A steel air pipe runs along the flank of a tank and needs a support between its ends, so that a tug on its hose doesn't strain the threaded joints.

- Pipe: 26.9 mm outside. All positions count from its axis.
- Tank surface: 61 mm away.
- A stub on the tank offers one M8 thread, parallel to the pipe and 41.2 mm from its axis, on the line toward the tank. The stub's face is square to the pipe.
- The pipe is screwed together on the bench with its tees, which are 38 mm across. The whole line must then come off the tank by this one screw and a union.
- Welded parts may sit up to 1 mm out of place.
- Tug on the hose: 200 N.
- Outdoor use.
- 20 a year.

A closed ring holds the pipe without a second half or a strap. It can't pass the tees, so it is slipped on at the bench before the last tee, and stays with the line from then on.

I cut it from 10 mm S235 plate by laser. No bend is needed, because the screw runs parallel to the pipe. The hole is 27.5 mm for the 26.9 mm pipe, and the ring is 52 mm across, with 12 mm of steel all round.

From the ring the plate narrows to a tail 24 mm wide. Its 10 mm hole leaves the M8 screw 1 mm on every side for welding errors. The tail ends 53 mm from the pipe's axis, 8 mm short of the tank.

The model, in CadQuery:

```python
"""Pipe lug."""

from math import hypot
import cadquery as cq

TANK_D = 267
TANK_R = TANK_D / 2
PLATE = 10
PIPE_Y = -170
PIPE_Z = -95
LUG_R = 26
LUG_HOLE_D = 27.5
LUG_SCREW_R, LUG_TAIL = TANK_R + 20, 12  # the ring is threaded on the pipe at the bench, and screwed to a stub on the tank
PIPE_REACH = hypot(PIPE_Y, PIPE_Z)

screw = LUG_SCREW_R - PIPE_REACH
ring = cq.Workplane("XY").circle(LUG_R).extrude(PLATE)
result = (
    cq.Workplane("XY")
    .polyline([(screw - LUG_TAIL, -LUG_TAIL), (0, -LUG_R), (0, LUG_R), (screw - LUG_TAIL, LUG_TAIL)])
    .close()
    .extrude(PLATE)
    .edges("|Z and <X")
    .fillet(5)
    .union(ring)
    .faces(">Z")
    .workplane(origin=(0, 0, PLATE))
    .hole(LUG_HOLE_D)
    .pushPoints([(screw, 0)])
    .hole(2 * 5)
)
```
